Where each of a drone's four legs meets its skid, a fitting has to join two 30 mm aluminium tubes at right angles. The skid runs straight through, and the leg ends above it. The leg leans 21° from the vertical, inward as it rises. The skid's axis is 22 mm above the ground, and the fitting should not touch down before the foam sleeves on the skid. The aircraft weighs 127 kg with full tanks and lands at up to 1.3 m/s, and standing still it puts about 310 N on each leg. Mud, rain and spray reach the joint. A bent leg or skid must come out with hand tools. The yearly need is 200.

Landing load should go straight from the leg's end into the skid, so the leg stands on a floor in the fitting, 17 mm above the skid's axis. That leaves 1.9 mm of metal over the skid's bore at its thinnest.

The part is milled from 6061, with two bores of 30.2 mm, so that the tubes slide in over lead-ins. It is 42 mm long on the skid and reaches 62 mm up the leg, which gives the leg a 45 mm deep socket.

The body is 37 mm round, so its underside stays 3.5 mm off the ground. Flats 34 mm apart give bolt heads and nuts a square seat. One 4.5 mm cross hole goes through the skid's bore and one through the leg's, 44 mm higher. Two M4 bolts hold both tubes and come out again for repair.

Without a drain, the leg's socket is a cup: water can stand in it up to the bolt, 27 mm above the floor, where it can corrode the leg fast and split the 1.9 mm wall in frost. So there is a 4 mm drain hole, 7 mm deep, in the flat that faces the middle of the aircraft, where the floor is lowest. The hole's axis lies level with the floor, so that the water runs out under the leg's end. It leaves 2.9 mm of metal over the skid's bore. The fitting also goes on the wrong way round, so whoever fits it must turn the drain inward.

The model, in CadQuery:

```python
"""Skid tee, from the skid's axis: x runs along the skid, z up the leaning leg."""

import cadquery as cq

CLEAR = {3: 3.4, 4: 4.5, 5: 5.5, 6: 6.6, 8: 9}
LEAD_IN = 0.5
LEG_SEAT = 30.2
FITTING_D, FITTING_FLATS = 37, 34
TEE_L, TEE_SHOULDER, TEE_TOP, TEE_FLOOR, TEE_BOLT = 42, 19, 62, 17, 44
DRAIN_D, DRAIN_DEPTH = 4, 7  # from the flat that faces the middle of the aircraft, in under the leg's end

flats = cq.Workplane("XY").box(2 * TEE_L, FITTING_FLATS, 4 * TEE_TOP)

side = (
    cq.Workplane("YZ")
    .moveTo(-FITTING_D / 2, 0)
    .threePointArc((0, -FITTING_D / 2), (FITTING_D / 2, 0))
    .lineTo(FITTING_D / 2, TEE_SHOULDER)
    .lineTo(-FITTING_D / 2, TEE_SHOULDER)
    .close()
    .extrude(TEE_L / 2, both=True)
    .intersect(flats)
)

flatted_round = (
    cq.Workplane("XY", origin=(0, 0, TEE_SHOULDER))
    .circle(FITTING_D / 2)
    .extrude(TEE_TOP - TEE_SHOULDER)
    .intersect(flats)
)

skid_seat = cq.Workplane("YZ").circle(LEG_SEAT / 2).extrude(TEE_L, both=True)
leg_seat = (
    cq.Workplane("XY", origin=(0, 0, TEE_FLOOR))
    .circle(LEG_SEAT / 2)
    .extrude(TEE_TOP - TEE_FLOOR)
)

tee = side.union(flatted_round).cut(skid_seat).cut(leg_seat)
for mouth in ("<X", ">X", ">Z"):
    tee = tee.faces(mouth).edges(cq.selectors.RadiusNthSelector(0)).chamfer(LEAD_IN)

bolts = (
    cq.Workplane("XZ")
    .pushPoints([(0, 0), (0, TEE_BOLT)])
    .circle(CLEAR[4] / 2)
    .extrude(FITTING_D, both=True)
)
drain = (
    cq.Workplane("XZ", origin=(0, DRAIN_DEPTH - FITTING_FLATS / 2, TEE_FLOOR))
    .circle(DRAIN_D / 2)
    .extrude(FITTING_D)
)

result = tee.cut(bolts).cut(drain)
```
